Please design the support for the laser scanner in the base of an indoor robot; 500 a year.

Datum: the robot's axis and the top of its steel floor plate; forward is positive. The scanner is 70 mm round, weighs 190 g and stands upright with its centre 205 mm forward and its underside 140 mm up. It has four M3 threads in its underside on a 40 mm square, and a plug 12 x 6 mm in the middle, pointing down. The floor plate offers two M4 threaded holes, 130 mm forward and 44 mm apart. A drop sensor stands on the plate 229 mm forward, and leads cross the space under the scanner, so keep that space open. Stay within 240 mm of the axis.

The scanner ranges to 25 m, so its scan plane must stay level while the robot drives over joints and sills.

The scanner stands ahead of its fixing holes and high above them, over space that must stay free. That asks for a Z: a foot on the plate, a riser behind the scanner and a shelf reaching forward. One strip of S235, laser-cut and bent twice, does it. The holes are drilled in a jig afterwards, so that bending errors do not move them. The errors would still tilt the scanner: half a degree at each bend can add up to 1 degree, or 440 mm at 25 m, which runs the beam into the ground. So before drilling, each shelf must be set parallel to the foot within 0.2 mm over its flat 80 mm; that leaves 63 mm at 25 m.

The strip is 64 mm wide, a little less than the scanner, and 4 mm thick. The scanner's 1.9 N acts 57 mm ahead of the riser, and the shelf's own 1.6 N acts 43 mm ahead. Over the riser's 136 mm this tilts the shelf by 0.33 mrad, or 8 mm at 25 m, and a sill that jolts the base at 3 g makes it 25 mm; 2 mm sheet would tilt about six times as far.

The riser's middle is 148 mm forward, behind the scanner's rear edge at 170. Four 3.4 mm holes take screws from below, and a 20 mm hole passes the plug. Two 4.5 mm holes in the foot meet the plate. Powder coat keeps off rust.

The part in build123d (millimetres):

```python
"""Lidar bracket.

The origin is on the robot's axis, on top of the floor plate; forward is -y. lidar_z and floor_z are heights above the ground.
"""

from build123d import *

plate_t = 4
clear = {2.5: 2.9, 3: 3.4, 4: 4.5, 5: 5.5, 6: 6.6, 8: 9}
lidar_y = -205
lidar_d = 70
lidar_z = 178
floor_z = 34
floor_top = floor_z + plate_t
lidar_riser_y, lidar_foot_y, lidar_foot_holes, lidar_holes = -148, -130, 44, 40
STANDING = (Align.CENTER, Align.CENTER, Align.MIN)
SIDES = (1, -1)


def grid(x, y):
    """The corners of a rectangle about the origin."""
    return [Pos(i * x / 2, j * y / 2) for i in SIDES for j in SIDES]


def pair(x):
    return [Pos(i * x / 2, 0) for i in SIDES]


def each(places, spots):
    return [place * spot for place in places for spot in spots]


def bore(places, d, depth, start=0, mode=Mode.SUBTRACT):
    """Plain holes along each place's z axis."""
    with Locations(*each(places, [Pos(0, 0, start)])):
        Cylinder(d / 2, depth, align=STANDING, mode=mode)


def bent(points, t, width, plane=Plane.XZ):
    """A strip of sheet, folded at the corners of its middle line."""
    with BuildPart() as strip:
        with BuildSketch(plane):
            with BuildLine():
                FilletPolyline(*points, radius=1.5 * t)
            trace(line_width=t)
        extrude(amount=width / 2, both=True)
    return strip.part


lidar_feet = each([Pos(0, lidar_foot_y)], pair(lidar_foot_holes))

shelf = lidar_z - floor_top - plate_t / 2
with BuildPart() as bracket:
    add(bent([(lidar_foot_y + 10, plate_t / 2), (lidar_riser_y, plate_t / 2), (lidar_riser_y, shelf), (lidar_y - 29, shelf)], plate_t, lidar_d - 6, Plane.YZ))
    bore(lidar_feet, clear[4], plate_t)
    bore(each([Pos(0, lidar_y)], grid(lidar_holes, lidar_holes)), clear[3], lidar_z)
    bore([Pos(0, lidar_y)], 20, lidar_z)

result = bracket.part
```
